At the bottom of a leg's stroke a polyurethane buffer lands on a bearing cap. Put something under the buffer that takes the landing and also works the limit switch. Each leg of the platform has one, 30 a year.

Datum: the cap's upper face, on the leg's axis. The cap is flat from 62 to 124 mm across, but for eight 15 mm screw sinks. The buffer is a ring, 110 mm outside, 50 inside and 20 high. Above it a crushable ring of the same diameters follows as it squashes. All of it rides in a tube of 124 mm bore, round a turning 40 mm screw.

The inductive switch looks inward. Its 12 mm face is 62.5 mm from the axis and 24 mm above the cap, and it senses metal at up to 4 mm. It must trip 24 mm before the landing and stay tripped. A runaway presses with 50 kN.

The switch needs a metal wall beside the buffer, and the buffer needs a floor, so this is a shallow pan, turned from 6061.

Its lower edge meets the switch's axis 24 mm before landing. Once it has landed, the wall must still cover the switch's face, which ends 30 mm up; a height of 34 mm leaves 4 mm over. At 121 mm outside, the pan passes 2 mm from the switch and 1.5 mm from the tube.

The wall is 2 mm thick, as it carries nothing. Inside it is 117 mm across, so the buffer can bulge and the crushable ring can follow it down with 3.5 mm free all round.

The floor is 3 mm thick with a 1 mm deep seat that centres the buffer, which is glued in. It is squeezed between buffer and cap from 62 to 110 mm across. With all eight screw sinks taken off, 50 kN on 5,070 mm² is 9.9 MPa. The 50 mm bore clears the screw by 5 mm.

The part in build123d (millimetres):

```python
"""Stop pan. Under the lower buffer: it lands on the bearing cap, and is the lower switch's target."""

from math import hypot
from build123d import *

FIT = 0.1  # added to the buffer's diameter for its seat
BREAK = 1  # lead-in chamfers
LOWER_BUFFER = (110, 50, 20)
PAN_D, PAN_H, PAN_WALL, PAN_FLOOR, BUFFER_SEAT = 121, 34, 2, 3, 1


def corners_cut(points):
    """A turned outline (diameter, z), with a chamfer at each point that has a third number."""
    out = []
    for k, (d, z, *cut) in enumerate(points):
        for near in (points[k - 1], points[(k + 1) % len(points)]) if cut else ():
            dr, dz = (near[0] - d) / 2, near[1] - z
            out.append((d + 2 * dr * cut[0] / hypot(dr, dz), z + dz * cut[0] / hypot(dr, dz)))
        out += [] if cut else [(d, z)]
    return out


def section(points):
    """Half the section of a turned piece, to revolve about Z."""
    with BuildSketch(Plane.XZ) as half:
        Polygon(*[(d / 2, z) for d, z in corners_cut(points)], align=None)
    return half.sketch


PAN_TURNED = [(LOWER_BUFFER[1], 0, 0.5), (PAN_D, 0, BREAK), (PAN_D, PAN_H, BREAK), (PAN_D - 2 * PAN_WALL, PAN_H), (PAN_D - 2 * PAN_WALL, PAN_FLOOR + BUFFER_SEAT), (LOWER_BUFFER[0] + FIT, PAN_FLOOR + BUFFER_SEAT),
              (LOWER_BUFFER[0] + FIT, PAN_FLOOR), (LOWER_BUFFER[1], PAN_FLOOR)]
points = PAN_TURNED

with BuildPart() as part:
    revolve(section(points), Axis.Z)

result = part.part
```
